The piece wanted here joins a lifting robot's load plate to the drum that raises it.

Datum: the drum's axis. The drum is a rolled steel cylinder, 592 mm outside with an 8 mm wall; its height will be matched to your part. The plate above is 12 mm aluminium with twelve countersunk M6 screws, evenly spaced on a 565 mm circle, the first on the robot's long axis. They reach 13 mm below the plate. Two 8 mm steel beams run across the drum's top at 26° to either side of the long axis and will be notched to suit.

Before the plate goes on, a fitter must pass a 10 mm hexagon key straight down to screws as far as 260 mm from the axis.

The plate brings down 9.8 kN. Braking on a ramp adds 1.7 kN sideways. Indoors, 150 a year.

A flat ring gives the plate a seat all round and stays whole over the beams, which tie into it from below. It is laser-cut from 12 mm S355 and welded to the drum.

The outside is 600 mm, 4 mm beyond the drum's wall, which leaves a step for the outer weld. The inside is 540 mm. The fitter's key at 260 mm reaches about 266 over its corners, so it clears the ring by 4 mm.

The twelve M6 holes on the 565 circle fall inside the drum: their edges stay 2.5 mm from its wall, so the screws' ends run free. They are tapped through, with twice the screw's diameter in thread. They are cut after welding, since the heat moves the ring. Side load is about 140 N a screw.

CAD program (build123d, mm):

```python
"""Carrier ring."""

import math
from build123d import *

BOLT_RING = 565
BOLT_COUNT = 12
RING_OD = 600
RING_ID = 540
RING_T = 12
UP = (Align.CENTER, Align.CENTER, Align.MIN)


def circle(diameter, count, start=0):
    return [(diameter / 2 * math.cos(a), diameter / 2 * math.sin(a)) for a in (math.radians(start + 360 * k / count) for k in range(count))]


with BuildPart() as ring:
    Cylinder(RING_OD / 2, RING_T, align=UP)
    Hole(RING_ID / 2)
    with Locations(*circle(BOLT_RING, BOLT_COUNT)):
        Hole(6 / 2)

result = ring.part
```
